- Lets a finger press a router's spindle-lock button, which a surrounding clamp covers, while the other hand turns the collet's spanner.
- The button is 10 mm across, level with the barrel at 34.6 mm from the cutter's axis. It goes in by 3.4 mm, into a 10.2 mm bore, and springs back.
- The clamp guides this part in a 6.2 mm hole; its rim is 48 mm from the axis. Inside, next to the barrel, is a pocket 9.2 mm wide and 2.2 mm deep.
- It must not fall out of the clamp once the router is in.
- Finger force: up to 50 N. Dusty surroundings.
- 2,000 a year.

The pusher has to bridge from the button to beyond the rim, and still stand out when pressed. At 20 mm long it ends 54.6 mm from the axis, 6.6 mm outside the clamp, and 3.2 mm when fully in.

A head of 8.4 x 2 mm lies in the clamp's pocket. It is wider than the guide hole, so the barrel traps it. It is also smaller than the button's bore and can follow the button inside.

The stem is 6 mm with 0.1 mm of play all round, and tapers by its draft to 5.6 mm. It is moulded in glass-filled nylon and hollowed by a 3 mm pin from each end, with a 3 mm web between. That leaves walls of 1.3 to 1.5 mm instead of a solid stem that would sink. At the thin end 50 N makes 50 / 18 = 2.8 MPa. The finger end is rounded by 0.8 mm.

CAD program (build123d, mm):

```python
"""Button pusher. Lies in the clamp with its head on the router's lock button: z = 0 is the head's face, 34.6 mm from the cutter's axis, and z runs outward to the finger's end."""

import math
from build123d import *

DRAFT = 1
FINE_DRAFT = 0.6
PUSHER_D = 6
PUSHER_L = 20
PUSHER_HEAD_D = 8.4
PUSHER_HEAD_H = 2
CUT = Mode.SUBTRACT


def slope(angle):
    return math.tan(math.radians(angle))


def peg(d, z0, z1, angle=DRAFT):
    """A round boss or hole, d across at z0, narrowing toward z1."""
    tip = d / 2 - abs(z1 - z0) * slope(angle)
    return turned([(0, z0), (d / 2, z0), (tip, z1), (0, z1)])


def turned(profile):
    """A body of revolution about z, from its (radius, z) corners."""
    with BuildPart() as round_body:
        with BuildSketch(Plane.XZ):
            Polygon(*profile, align=None)
        revolve(axis=Axis.Z)
    return round_body.part


with BuildPart() as pusher:
    add(peg(PUSHER_HEAD_D, PUSHER_HEAD_H, 0))
    add(peg(PUSHER_D, PUSHER_HEAD_H, PUSHER_L, FINE_DRAFT))
    fillet(pusher.edges().group_by(Axis.Z)[-1], 0.8)
    for end, floor in ((0, PUSHER_L / 2 - 1.5), (PUSHER_L, PUSHER_L / 2 + 1.5)):
        add(peg(3, end, floor, FINE_DRAFT), mode=CUT)

result = pusher.part
```
